- Lower jaw that ties a slider's carriage to its toothed belt, and ends the travel at the idler.
- Datum: the flat underside of the block above, 25.4 mm across, at its centre. Plus is towards the idler.
- That block has two 6-32 threads, 9.78 mm each side of the belt's centreline.
- Belt: 9.5 mm wide, back 1 mm thick, to be squeezed to 0.8. Teeth point down at -7.62, -2.54 and +2.54 mm; they are 2.57 mm wide at the root, 1.27 mm high, with 25° flanks.
- The idler's axis lies 12.7 mm below the datum. Its rims have 14.5 mm radius and reach 8.0 mm each side of centre. Bearing blocks with R9.5 noses begin 10.47 mm from centre.
- The jaw must strike both noses and never the rims.
- The belt's lower run passes 23 mm below the datum.
- Pull: 50 N, stalled 148 N. Quantity: 500 yearly.

The teeth must be held closely, so each sits in a 60° vee, 3.3 mm deep. The vee is blunter than the tooth and holds it at the edges of its tip, with less than 0.1 mm of play. Three teeth share 50 N, about 17 N each, or 0.7 MPa at the root. A lane 10 mm wide and 0.8 mm deep squeezes the belt's back.

The idler end is a fork. Its 19.5 mm slot passes the rims with 1.7 mm a side, and its prongs overlap the bearing blocks by 2.2 mm. The slot is 6.5 mm deep, so when the prongs touch the R9.5 noses its floor is still 1.2 mm from the rims, counting its rounded corners.

The noses stand out furthest at the idler's axis, 12.7 mm down. A height of 13.5 mm brings the prongs just past it and leaves room above the lower run for the screw heads.

It is milled from 6061-T6, with R3 corners in the slot for the cutter.

The model, in FreeCAD:

```python
"""Belt mount."""

import math

import FreeCAD as App
import Part
from FreeCAD import Vector

HUB_CIRCLE = 19.56
HUB_R = HUB_CIRCLE / 2
CLEAR_D = 3.7
BELT_PITCH = 5.08
HUB_D = 25.4
INNER_R = 3
CLAMP_L, CLAMP_NOSE, CLAMP_BEVEL = 21.5, 11.5, 6
CLAMP_T, CLAMP_LANE, CLAMP_GAP = 13.5, 10, 0.8  # the gap squeezes the belt's back
CLAMP_TEETH = [k * BELT_PITCH for k in (-1.5, -0.5, 0.5)]
VEE_W, VEE_H, VEE_ANGLE, FORK_W, FORK_L = 3.85, 3.3, 60, 19.5, 6.5
SIGNS = (-1, 1)
LEVEL = [(s * HUB_R, 0) for s in SIGNS]


def prism(points, direction):
    return Part.Face(Part.makePolygon(points + points[:1])).extrude(direction)


def belt_mount_body():
    x, back = HUB_D / 2, CLAMP_NOSE - CLAMP_L
    body = prism(
        [
            Vector(-x, CLAMP_NOSE, 0),
            Vector(-x, back + CLAMP_BEVEL, 0),
            Vector(-x + CLAMP_BEVEL, back, 0),
            Vector(x - CLAMP_BEVEL, back, 0),
            Vector(x, back + CLAMP_BEVEL, 0),
            Vector(x, CLAMP_NOSE, 0),
        ],
        Vector(0, 0, -CLAMP_T),
    )
    # the fork passes the idler's flanges
    fork = Part.makeBox(
        FORK_W, 2 * FORK_L, CLAMP_T, Vector(-FORK_W / 2, CLAMP_NOSE - FORK_L, -CLAMP_T)
    )
    fork = fork.makeFillet(INNER_R, [e for e in fork.Edges if e.BoundBox.ZLength > 1])
    return body.cut(fork)


def vee_slot():
    """Slot along X with round ends, narrowing downwards."""
    x = CLAMP_LANE / 2
    top = VEE_W / 2
    tip = top - VEE_H * math.tan(math.radians(VEE_ANGLE / 2))
    middle = prism(
        [
            Vector(-x, -top, 0),
            Vector(-x, top, 0),
            Vector(-x, tip, -VEE_H),
            Vector(-x, -tip, -VEE_H),
        ],
        Vector(CLAMP_LANE, 0, 0),
    )
    profile = [
        Vector(x, 0, 0),
        Vector(x, -top, 0),
        Vector(x, -tip, -VEE_H),
        Vector(x, 0, -VEE_H),
    ]
    end = Part.Face(Part.makePolygon(profile + profile[:1])).revolve(
        Vector(x, 0, 0), Vector(0, 0, 1), 180
    )
    other_end = end.rotated(Vector(0, 0, 0), Vector(0, 0, 1), 180)
    return middle.multiFuse([end, other_end]).removeSplitter()


lane = Part.makeBox(
    CLAMP_LANE, 2 * CLAMP_NOSE, CLAMP_GAP, Vector(-CLAMP_LANE / 2, -CLAMP_NOSE, -CLAMP_GAP)
)

result = belt_mount_body().cut(lane)

vee = vee_slot()
for y in CLAMP_TEETH:
    result = result.cut(vee.translated(Vector(0, y, 0)))

for x, y in LEVEL:
    result = result.cut(Part.makeCylinder(CLEAR_D / 2, CLAMP_T, Vector(x, y, -CLAMP_T)))

result = result.removeSplitter()
Part.show(result)
```
